This is the lower of two plates that form a drone's centre frame. Datum: plate centre, x across, y along; positions repeat in all four quadrants.

- Four arm hinge blocks, 42 wide: pivot at (104, 175), arm swept 30° from x towards y. M3 threads lie 17, 35 and 53 inboard of the pivot, 18 either side.
- Folded arms hang down past the block's floor, which ends 6.5 inboard of the pivot.
- Walls 3 thick with 30 mm tabs: at x 69.5, y 0 and 85; at x 0, y 160.5.
- 3 mm screws at (61, 45), (48, 72), (60, 105), (16, 140) and (39, 155); M5 at (24, 48).
- Battery leads in grommets for a 10 mm hole and 3 mm panel at (44, 9).
- Cables, cooling air and spray pass down near (0, 88). A kerb 16 across and 28 along stands below, centred there; drips must fall outside it.
- Each arm puts 1.4 kN into the plate's plane.
- Landing gear and batteries, about 5 kg, hang on the four M5 screws; the two at y +48 also carry 11 kg of hose.
- Wet; 44 V board 8 mm above.
- 60 a year.

The arms' load lies in the plane, which suits a flat plate. The M5 screws pull across it: the two at y +48 carry the hose and half the landing gear, 13.5 kg or 66 N each, 45.5 mm in from the side walls. That is 3.0 N m, and on a strip 60 mm wide and 3 mm thick it makes 33 MPa, about a third of the laminate's bending strength, so the flat plate does the job. I rout it from 3 mm phenolic laminate, which insulates under the board and suits the grommets. Six screws share each block's 1.4 kN, about 240 N each, or 27 MPa on the hole's wall.

The outline follows the blocks: four lobes with 2 mm beyond each block's sides, and a 150 mm waist between them. The lobes stop 11.5 mm inboard of the pivots, 5 mm short of the blocks' floors, so that the folded arms swing clear.

The tab slots are 30.1 x 3.2 mm. A round cutter cannot leave square corners, so each slot end has 3 mm reliefs. Screw holes are 3.4 and 5.5 mm. Two 24 x 36 mm openings with 6 mm corners let leads, air and water down.

The part in CadQuery (millimetres):

```python
"""Lower deck."""

import math
import cadquery as cq

DECK_T = 3
DECK_END = 167
WAIST = 75
SIDE_WALL_X = 69.5
SIDE_TABS = (-85, 0, 85)
END_WALL_Y = 160.5
END_TABS = (0,)
TAB_L = 30
WALL_POST = 8
WALL_POST_X = 39
TAB_PLAY = 0.1
RELIEF_D = 3
PILLAR_XY = (61, 45)
LEAD_X, LEAD_PITCH, AUX_Y = 44, 9, 88  # holes for the battery leads, and slots for the other leads and the cooling air
AUX_SLOT = (24, 36)  # its rim drips outside the kerb below it
LEAD_GROMMET = 10
BOARD_XY = (48, 72)
HINGE_X = 104
HINGE_Y = 175
SWEEP = 30
BLOCK_W = 42
FLOOR_END = -6.5
BLOCK_SCREWS = [(x, y) for x in (-17, -35, -53) for y in (-18, 18)]
BAY_SCREW = (60, 105)
HANGER_TOP_SCREW = (16, 140)
LEG_Y = 48
YOKE_SCREW_X = 24


def corners(x, y):
    return [(x, y), (-x, y), (-x, -y), (x, -y)]


def turn(x, y, angle):
    a = math.radians(angle)
    return x * math.cos(a) - y * math.sin(a), x * math.sin(a) + y * math.cos(a)


def both_sides(half):
    """The points of an outline that is symmetric about x = 0."""
    return [*half, *[(-x, y) for x, y in reversed(half) if x]]


def at_hinge(x, y):
    """A point of the hinge at +x, +y, in the deck's plan."""
    dx, dy = turn(x, y, SWEEP)
    return HINGE_X + dx, HINGE_Y + dy


DECK_SCREWS = [p for x, y in BLOCK_SCREWS for p in corners(*at_hinge(x, y))]
WALL_POSTS = corners(WALL_POST_X, END_WALL_Y - (DECK_T + WALL_POST) / 2)
YOKE_SCREWS = corners(YOKE_SCREW_X, LEG_Y)


def deck(lobe_end, waist):
    """The plate, with the slots for the walls' tabs."""
    edge = BLOCK_W / 2 + 2
    slope = math.tan(math.radians(SWEEP))
    inner, outer = at_hinge(lobe_end, edge), at_hinge(lobe_end, -edge)
    quarter = [(waist, outer[1] - (outer[0] - waist) * slope), outer, inner, (inner[0] - (inner[1] - DECK_END) / slope, DECK_END)]
    outline = both_sides([*[(x, -y) for x, y in reversed(quarter)], *quarter])

    length, width = TAB_L + TAB_PLAY, DECK_T + 0.2
    relief = (length - RELIEF_D) / 2
    side = [(x, y) for x in (-SIDE_WALL_X, SIDE_WALL_X) for y in SIDE_TABS]
    end = [(x, y) for x in END_TABS for y in (-END_WALL_Y, END_WALL_Y)]
    return (
        cq.Workplane("XY")
        .polyline(outline).close().extrude(DECK_T)
        .edges("|Z").fillet(4)
        .pushPoints(side).rect(width, length).cutBlind(DECK_T)
        .pushPoints(end).rect(length, width).cutBlind(DECK_T)
        # relief for the cutter
        .pushPoints([(x, y + d) for x, y in side for d in (-relief, relief)])
        .slot2D(width + RELIEF_D, RELIEF_D).cutBlind(DECK_T)
        .pushPoints([(x + d, y) for x, y in end for d in (-relief, relief)])
        .slot2D(width + RELIEF_D, RELIEF_D, 90).cutBlind(DECK_T)
    )


aux_slots = (
    cq.Workplane("XY")
    .pushPoints([(0, -AUX_Y), (0, AUX_Y)])
    .rect(*AUX_SLOT).extrude(DECK_T)
    .edges("|Z").fillet(6)
)

result = (
    deck(FLOOR_END - 5, WAIST)  # clear of the folded arm
    .pushPoints(DECK_SCREWS + WALL_POSTS + corners(*PILLAR_XY) + corners(*BAY_SCREW) + corners(*HANGER_TOP_SCREW) + corners(*BOARD_XY))
    .circle(3.4 / 2).cutBlind(DECK_T)
    .pushPoints(YOKE_SCREWS).circle(5.5 / 2).cutBlind(DECK_T)
    .pushPoints(corners(LEAD_X, LEAD_PITCH)).circle(LEAD_GROMMET / 2).cutBlind(DECK_T)
    .cut(aux_slots)
)
```
